This arm carries the moving contact of a 16 A breaker pole and swings on a fixed 2 mm pin.

Datum: pin centre, arm hanging down, x towards the fixed contact, z from mid-plane.

- Side faces at the pin: z = -0.85 and +0.9.
- Contact tip: 3 × 3 × 0.8 mm, its seat centred at (2.2, -19) and leaning 1.5°, lower end forward.
- Contact spring: 3.4 mm outside, 0.48 mm wire, pushing in +x at (-2.6, -7). The arm has to keep its end centred.
- Stop on the carrier: a face at x = 1.2, from y = -3 to -5.6.
- Flexible lead, 1.5 mm2, joined to the side at about (-0.6, -3).

The tip presses with 3.9 N when closed, so the spring gives 3.9 × 19/7 = 10.6 N. Heat matters: the whole breaker may lose only 8 W. Air -5 to +40 °C. Make it for 2,000,000 a year.

Current and force both run along the arm, so it is one flat blank of copper ETP, 1.5 mm thick, stamped with its pin hole. That thickness leaves 0.25 mm of side play at the pin.

The narrowest part is 2.8 mm wide, giving 4.2 mm2. From lead to tip that is 0.0172 µΩm × 16 mm / 4.2 mm2 = 0.066 mΩ, or 0.02 W at 16 A.

Bending peaks at the spring: 3.9 N × 12 mm = 47 N mm, over a section modulus of 1.96 mm3, is 24 MPa. Even copper softened by joining the tip stands that.

A nub 1.6 mm wide on the back edge enters the spring. Its diagonal is at most 2.2 mm against 2.44 mm inside the coil, so it centres the spring with little play.

The foot widens forward to the tip's seat, whose 1.5° lean is cut in the outline and needs no bend. The surface has 2 µm of silver.

The part in FreeCAD (millimetres):

```python
"""Contact arm."""

import FreeCAD as App
import Part
from FreeCAD import Vector
from math import radians, sin, tan

PIN_D = 2
ARM_LEAD = 1.5
ARM_T = 1.5
ARM_BACK = -2.6
ARM_FRONT, ARM_FACE = 1.2, 1.7
ARM = [(2.7, 2.7, 2.6), (-2.6, 2.7, 2.6), (ARM_BACK, -6.2, 0.2), (-4, -6.2, 0.7), (-4, -7.8, 0.7), (ARM_BACK, -7.8, 0.2), (ARM_BACK, -11.5, 2), (-1.4, -16.5, 2), (-1.4, -22.3, 1.4),
       *[(ARM_FACE - y * tan(radians(ARM_LEAD)), y, r) for y, r in ((-22.3, 1.4), (-15.5, 2))],
       (0.2, -11, 2), (0.2, -6.8, 1), (ARM_FRONT, -5.6, 1), (ARM_FRONT, -2.5, 0.8), (2.7, -1.2, 1.5)]  # x, y, corner radius


def rounded(corners, z):
    points = [Vector(x, y, z) for x, y, r in corners]
    arcs = []  # start, middle, end
    for i, p in enumerate(points):
        r = corners[i][2]
        back = (points[i - 1] - p).normalize()
        ahead = (points[(i + 1) % len(points)] - p).normalize()
        half = back.getAngle(ahead) / 2
        inward = (back + ahead).normalize()
        reach = r / tan(half)
        arcs.append((p + back * reach, p + inward * (r / sin(half) - r), p + ahead * reach))
    edges = []
    for i, (start, middle, end) in enumerate(arcs):
        edges.append(Part.LineSegment(arcs[i - 1][2], start).toShape())
        edges.append(Part.Arc(start, middle, end).toShape())
    return Part.Face(Part.Wire(edges))


arm = rounded(ARM, -ARM_T / 2).extrude(Vector(0, 0, ARM_T))
pin_hole = Part.makeCylinder((PIN_D + 0.1) / 2, ARM_T + 2, Vector(0, 0, -ARM_T / 2 - 1))

result = arm.cut(pin_hole)
Part.show(result)
```
